- Hangs a gas filter regulator on the outside of an instrument's rear panel, with its bowl in view below and its knob above.
- Datum: the panel's outer face, and the height of the regulator's top shoulder.
- Regulator: body 40 × 40 mm, axis 25 mm from the panel. An M30 neck, 11 mm long, rises from the shoulder and takes a nut 36 mm across flats and 6 mm thick. The knob above it is 26 mm across. Hoses leave the body's sides 15 mm below the shoulder.
- Panel: two M4 threads, 28 mm to each side of the axis and 16 mm above the shoulder.
- Load: the regulator with its fittings, about 0.25 kg, and a 50 N pull when a hose is snagged.
- It must come off from behind with a hex key.
- Laboratory air, solvent splashes.
- 200 a year.

The regulator already has a threaded neck and a nut, so all it needs is a shelf with a hole. An angle of 1.5 mm aluminium, laser-cut and folded once, gives that.

A snagged hose can pull straight out with 50 N, 31 mm below the screws. Between its two holes and beside them the leg has 67 mm of metal, so the stress there is 50 × 31/(67 × 1.5²/6) = 62 MPa, against about 190 MPa at yield.

The hole is 30.5 mm for the M30 neck. The shelf reaches 52 mm out, over 7 mm past the nut, and its outer corners are rounded to 10 mm because people reach past it.

The upright leg stands above the shelf and is 26 mm high. Its two screws therefore sit beside the nut and knob, and a key reaches them straight from behind with the regulator in place.

CAD program (CadQuery, mm):

```python
"""Regulator bracket."""

import cadquery as cq

SHEET_T = 1.5
REGULATOR_REACH = 25
REGULATOR_NECK = 30
SHELF_BRACKET, SHELF_SCREWS = (52, 76, 26), (28, 16)
CLEAR_M4 = 4.5
SIDES = (-1, 1)

reach, width, height = SHELF_BRACKET
bend = 2 * SHEET_T  # outer radius of the bend

result = (
    cq.Workplane("XZ")
    .moveTo(0, height)
    .lineTo(0, bend)
    .tangentArcPoint((bend, 0), relative=False)
    .lineTo(reach, 0)
    .lineTo(reach, SHEET_T)
    .lineTo(bend, SHEET_T)
    .tangentArcPoint((SHEET_T, bend), relative=False)
    .lineTo(SHEET_T, height)
    .close()
    .extrude(width / 2, both=True)
    .edges("|Z and >X")
    .fillet(10)
    .faces("<Z")
    .workplane(origin=(REGULATOR_REACH, 0, 0))
    .hole(REGULATOR_NECK + 0.5)
    .faces("<X")
    .workplane(origin=(0, 0, SHELF_SCREWS[1]))
    .pushPoints([(side * SHELF_SCREWS[0], 0) for side in SIDES])
    .hole(CLEAR_M4)
)
```
